Inside the robot's body, something must carry the camera mast and the customer's payload, 55 kg together, down to the frame. The deck sheet above is too thin. In a kerb strike they push sideways or lengthwise with 950 N.

Zero is below the mast's centre, on the frame's M6 threads at (±245, ±100). The deck's underside is at height 193. The mast's M6 screws come down at (±70, ±118) and (±118, ±70), and its cable through the middle. An electronics tray, 420 mm wide, passes underneath with its top at 18.

Some units must stand low on either side, reachable from above:

- M4 at (268, ±44.5), (268, 57.5), (268, 98.5), (-272, ±79.5) and (-345, ±54.5)
- M3 at (333 ± 40, ±55)

Their leads come from the tray. The body's walls are at x = ±384.

The part is lowered between the steering servos, which are already in. They lie along x = ±325 on both sides. Their 54 mm round ends reach in to y = 97 and -121, and the 14 mm plugs on these to y = 87 and -111.

One bent sheet can do both jobs: a table for the mast and shelves for the units. I use 5 mm 5052, laser-cut with four bends and left bare, since it stays dry inside.

The top is 266 × 268 mm, just enough for the eight mast screws, which go into pressed-in M6 nuts. The legs spread from there to the frame, which clears the tray by about 4 mm.

Each leg has a 200 × 150 mm window for the leads. That leaves four upright strips, 34 mm wide. Under 950 N lengthwise each takes 238 N over half the window's height, which bends it to about 19 MPa. A 170 mm square window in the top passes the mast's cable.

The push from the side sets the sheet's thickness. The legs make no triangle, so the top sways and bends the strips across their 5 mm. The legs' lines meet 266 mm above the deck and 402 mm from the strips' middles, so 950 N at deck height puts 950 × 266 / (4 × 402) = 157 N across each strip. Over 75 mm that makes 83 MPa, and 5052-H32 yields at about 160. A 3 mm sheet would come to 231 MPa and stay bent.

Four of the holes for the mast's nuts end 4.5 mm from the bends, so all eight are cut, and their nuts pressed in, after bending. Of the assembly's designer I ask M6 × 20 screws to the frame, M4 × 10 screws for the units and M3 posts 14 mm long, each at least 2 mm longer than a 3 mm sheet would need. The mast's screws are long enough.

The feet run on outward to 381 mm as tapering shelves, 3 mm short of the walls. They carry the units on pressed-in nuts and posts, so no separate brackets are needed.

The part in CadQuery (millimetres):

```python
"""Mast stool."""

import math
import cadquery as cq

MAST_Y = 12
SIDES = (1, -1)
CLEAR = {3: 3.4, 4: 4.5, 5: 5.5, 6: 6.6, 8: 9, 10: 11}
CLINCH = {3: (4.2, 6.3, 1.5), 4: (5.4, 7.9, 2), 5: (6.4, 8.7, 2), 6: (8.7, 11, 4)}  # shank, body, height
RIVET_NUT_PROUD = 1.5
SKIN = 1.5
DECK_Z = 766
FOOT_SCREWS = (70, 118)
FOOT_WINDOW = 170
BEAM_H = 60
BEAM_Z = 510
LONG_X = 245
BEAM_TOP = BEAM_Z + BEAM_H
STOOL_T, STOOL_X, STOOL_LENGTH, STOOL_HEEL, STOOL_SCREW_Y, STOOL_WINDOW = 5, 133, 268, 18, 100, (200, 150)  # its thickness keeps the legs from bending when the top is pushed sideways
STOOL_SHELF = [(263, STOOL_LENGTH / 2), (290, 90), (381, 70)]  # its feet run on between the steering servos, as shelves for the units that must be reachable from above
STOOL_Z = BEAM_TOP + RIVET_NUT_PROUD
EAR = 11
STOOL_UNITS = {  # size, number of plugs, places (x, y, turn)
    "Safety relay": ((100, 36, 60), 4, [(268, 12, 90)]),
    "Charge diode": ((52, 26, 18), 2, [(268, 90, 90)]),
    "Fuse block": ((170, 70, 36), 12, [(-272, 12, 90)]),
    "Router": ((120, 64, 28), 7, [(-345, 12, 90)]),
}
BOARD_AT = (333, 12)
BOARD_HOLES = (110, 80)


def grid_of(wide, long, x=0, y=0):
    """The corners of a rectangle about x, y."""
    return [(x + i * wide / 2, y + j * long / 2) for i in SIDES for j in SIDES]


MAST_SCREWS = grid_of(2 * FOOT_SCREWS[0], 2 * FOOT_SCREWS[1]) + grid_of(2 * FOOT_SCREWS[1], 2 * FOOT_SCREWS[0])
STOOL_SCREWS = grid_of(2 * LONG_X, 2 * STOOL_SCREW_Y)

# The units and the board lie lengthwise along y; each unit has a screw in the ear at either end
STOOL_UNIT_SCREWS = [(x, y + s * (size[0] - EAR) / 2) for size, _, places in STOOL_UNITS.values() for x, y, _ in places for s in SIDES]
BOARD_SCREWS = grid_of(BOARD_HOLES[1], BOARD_HOLES[0], *BOARD_AT)

height = DECK_Z - SKIN - STOOL_Z
heel = LONG_X - STOOL_HEEL
end = STOOL_SHELF[-1][0]

# Sheet section with sharp folds
fold = STOOL_T * math.tan(math.atan2(height - STOOL_T, heel - STOOL_X) / 2)
skin = [(-end, STOOL_T), (-heel, STOOL_T), (-STOOL_X, height), (STOOL_X, height), (heel, STOOL_T), (end, STOOL_T)]
under = [
    (end, 0), (heel - fold, 0), (STOOL_X - fold, height - STOOL_T),
    (fold - STOOL_X, height - STOOL_T), (fold - heel, 0), (-end, 0),
]


def folds_at(*levels):
    """Picks the fold edges that lie at one of these heights."""
    return lambda e: abs(e.Center().x) < LONG_X and any(abs(e.Center().z - z) < 0.01 for z in levels)


# Bends with an inside radius of one thickness
stool = (
    cq.Workplane("XZ")
    .polyline(skin + under)
    .close()
    .extrude(STOOL_LENGTH, both=True)
    .edges("|Y")
    .filter(folds_at(0, height))
    .fillet(2 * STOOL_T)
    .edges("|Y")
    .filter(folds_at(STOOL_T, height - STOOL_T))
    .fillet(STOOL_T)
)

# Outline from above, with the shelves
shelf = STOOL_SHELF + [(x, -y) for x, y in STOOL_SHELF[::-1]]
outline = cq.Workplane("XY").polyline(shelf + [(-x, -y) for x, y in shelf]).close().extrude(height)
stool = stool.intersect(outline)

# Windows in the legs
leg_window = cq.Sketch().rect(*STOOL_WINDOW).vertices().fillet(20)
for side in SIDES:
    leg = cq.Plane(
        origin=(side * (STOOL_X + heel) / 2, 0, (height + STOOL_T) / 2),
        xDir=(0, side, 0),
        normal=(side * (height - STOOL_T), 0, heel - STOOL_X),
    )
    stool = stool.cut(cq.Workplane(leg).placeSketch(leg_window).extrude(-STOOL_T))

# Window and mast screws in the top
top = cq.Workplane("XY", origin=(0, 0, height))
top_window = cq.Sketch().rect(FOOT_WINDOW, FOOT_WINDOW).vertices().fillet(20)
stool = stool.cut(top.placeSketch(top_window).extrude(-STOOL_T))
stool = stool.cut(top.pushPoints(MAST_SCREWS).circle(CLINCH[6][0] / 2).extrude(-STOOL_T))  # cut after bending

# Holes in the feet
stool = stool.cut(cq.Workplane("XY").pushPoints(STOOL_SCREWS).circle(CLEAR[6] / 2).extrude(STOOL_T))
for places, d in ((STOOL_UNIT_SCREWS, 4), (BOARD_SCREWS, 3)):
    points = [(x, y - MAST_Y) for x, y in places]
    stool = stool.cut(cq.Workplane("XY").pushPoints(points).circle(CLINCH[d][0] / 2).extrude(STOOL_T))

result = stool
```
